The hatch of a drone is a thin formed skin over a flat plywood frame. At the hatch's front the skin stands clear of the frame, and air loads of a few newtons would make it flutter there. We want one small piece that ties the two together.

Datum: the centre of a 3.4 mm hole in the skin, on the centreline. The skin is 1.2 mm thick and curved, and slopes down toward the nose at about 27°. The frame's top face is level, 17 mm below the datum. Its front bar reaches from 2 mm to 20 mm behind the datum. The tie must hold even if its adhesive lets go of the skin. Dry, up to 40 °C in the air and hotter in the sun. 100 a year.

The skin is curved and sloping, the frame flat, so the post's two ends have nothing in common. Printed in nylon powder, it gets both faces with no machining. At 100 a year a mould wouldn't pay.

It is a 9 mm round post, square to the skin at the hole, so that a screw head sits flat there. Leaning like this, its foot lands about 9 mm behind the datum, wholly on the frame's bar. The top follows the skin's inside with 0.15 mm left for epoxy, and the foot is cut level.

So as not to rely on adhesive alone, a 2.9 mm tapping screw goes through the skin into a 2.2 mm pilot hole. The pilot ends 12 mm below the skin's outside and leaves the foot solid for its bond. A 9 mm post keeps 3.4 mm of nylon round that hole.

The model, in build123d:

```python
"""Hatch post, drawn in its place in the drone: x aft, z up. The datum, on the skin's outside, is at x = -296, y = 0, z = 221."""

import math
from functools import cache
from build123d import *

BOND = 0.15  # epoxy line between a skin and what it covers
PLY = 3
POD_ROWS = [(-380, 0, 150, 150), (-350, 28, 135, 186), (-290, 60, 126, 224), (-180, 91, 121, 261), (-50, 100, 122, 277),
            (90, 89, 133, 280), (220, 65, 161, 279), (300, 46, 190, 277), (355, 31, 214, 276)]  # x, half width, keel, crown
NOSE_X = POD_ROWS[0][0]
POD_END = POD_ROWS[-1][0]
POD_WALL = 1.2
NOSE_FLAT = 0.4
KEEL_DRAFT = 0.05  # the belly rises a little from the seam
HATCH_Z = 201
HATCH_SCREW_X = -296
HATCH_POST_D = 9
LARGE_PILOT = 2.2


def between(y, y0, y1, values):
    return values[0] + (values[1] - values[0]) * (y - y0) / (y1 - y0)


def curve(points):
    return Edge.make_spline(points, parameters=list(range(len(points))))


def rod(d, start, end):
    run = Vector(end) - Vector(start)
    return Solid.make_cylinder(d / 2, run.length, Plane(start, z_dir=run))


@cache
def pod_guide():
    """Half width, keel and crown as one fair curve over the root of the distance from the nose."""
    return Edge.make_spline([row[1:] for row in POD_ROWS], parameters=[math.sqrt(row[0] - NOSE_X) for row in POD_ROWS]).geom_adaptor()


def pod_section(x):
    """Half width, keel, widest line, crown, and the fullness above and below: widest low down, and round at the tail."""
    half, keel, crown = pod_guide().Value(math.sqrt(x - NOSE_X)).Coord()
    full = math.tanh((POD_END - x) / 150)
    return half, keel, keel + (crown - keel) * (0.5 - 0.1 * full), crown, 2 + 0.2 * full, 2 + 0.6 * full


def pod_point(x, angle):
    half, keel, widest, crown, above, below = pod_section(x)
    c, s = math.cos(math.radians(angle)), math.sin(math.radians(angle))
    power, height = (above, crown - widest) if s > 0 else (below, widest - keel)
    reach = (abs(c) ** power + abs(s) ** power) ** (-1 / power)
    return Vector(x, half * reach * c, widest + height * reach * s * (1 - KEEL_DRAFT * reach * abs(c) * (s < 0)))


def pod_ring(x, inset, angles):
    points = []
    for angle in angles:
        at = pod_point(x, angle)
        around = (pod_point(x, angle + 0.1) - pod_point(x, angle - 0.1)).normalized()
        outward = Vector(0, around.Z, -around.Y)
        flare = (pod_point(x + 0.05, angle) - pod_point(x - 0.05, angle)).dot(outward) / 0.1
        points.append(at - outward * inset * math.hypot(1, flare))
    return points


def pod_stations(inset, end):
    first, last = math.sqrt(NOSE_FLAT + 1.5 * inset), math.sqrt(end - NOSE_X)
    return [NOSE_X + between(k, 0, 35, (first, last)) ** 2 for k in range(36)]


@cache
def pod_top(inset=0.0):
    """The pod's front above its widest line, in one face."""
    rings = [pod_ring(x, inset, range(-18, 199, 9)) for x in pod_stations(inset, 10 + inset)[4:]]
    return Solid.make_loft([Wire([curve(ring), Edge.make_line(ring[-1], ring[0])]) for ring in rings])


def pod_frame(x, angle):
    """On the pod's outside, with z pointing out."""
    around, along = pod_point(x, angle + 0.1) - pod_point(x, angle - 0.1), pod_point(x + 0.05, angle) - pod_point(x - 0.05, angle)
    return Plane(pod_point(x, angle), x_dir=along, z_dir=around.cross(along)).location


HATCH_SCREW = pod_frame(HATCH_SCREW_X, 90)

with BuildPart() as post:
    add(HATCH_SCREW * rod(HATCH_POST_D, (0, 0, 0), (0, 0, -30)))
    add(pod_top(POD_WALL + BOND), mode=Mode.INTERSECT)
    split(bisect_by=Plane.XY.offset(HATCH_Z + PLY))
    add(HATCH_SCREW * rod(LARGE_PILOT, (0, 0, 0), (0, 0, -12)), mode=Mode.SUBTRACT)

result = post.part
```
